- A metal pipette tube must be fixed in an aluminium housing without touching it, because the tube's capacitance signals when the tip meets liquid.
- Datum: the housing's lower face, on the tube's axis.
- The housing has a 6.1 mm bore, 9.5 mm deep, ending at a shoulder round a 3.5 mm air passage.
- The tube is 4.0 mm outside and 1.2 mm inside. Its top end must stand 8 mm above the datum, on the same axis.
- Air passes from the tube to the passage; the joint must be airtight.
- Loads along the axis: 40 N upward when a tip is pressed on, and up to 85 N downward when the tip's seal is squeezed.
- Dry air with occasional splashes of water-based reagents.
- 3,200 a year.

I make this a small cup, bonded into the housing and round the tube. PBT with 30 % glass insulates, takes up little moisture and is stiff enough to hold the tube's height. It is turned and parted off; bore and outside are cut in one chucking, so they share one axis.

The outside is 6.0 and the bore 4.1, which leaves 0.05 mm all round for epoxy on both sides and a wall of 0.95. Together these gaps would let the tube stand 0.1 mm off the housing's axis and lean by about 1.3°, so a jig holds tube and housing in line until the epoxy has set. The cup is 9.5 long. Its 1.5 mm floor stops the tube 8 mm up and keeps it off the metal, and a 2 mm hole passes the air.

The 85 N pull shears the inner bond: 85 / (π x 4 x 8) = 0.85 MPa, low for epoxy. It grips PBT less well than metal, at a few MPa, and only where the plastic is rough and clean, so the cup's bore and outside are roughened and degreased first. The upward push goes into the floor. A 0.3 mm chamfer breaks the lower outer edge.

CAD program (CadQuery, mm):

```python
"""Insulator."""

import cadquery as cq

HEAD_BASE_Z = (461, 473)
TUBE_TOP = 469
INSULATOR_TOP = 470.5


def make_insulator():
    """Parts the pipette tube from the frame, so that the tip's capacitance can be read.."""
    long, deep = INSULATOR_TOP - HEAD_BASE_Z[0], TUBE_TOP - HEAD_BASE_Z[0]
    return (
        cq.Workplane("XZ")
        .polyline([(2.05, 0), (2.7, 0), (3, 0.3), (3, long), (1, long), (1, deep), (2.05, deep)])
        .close()
        .revolve(360, (0, 0, 0), (0, 1, 0))
    )


result = make_insulator()
```
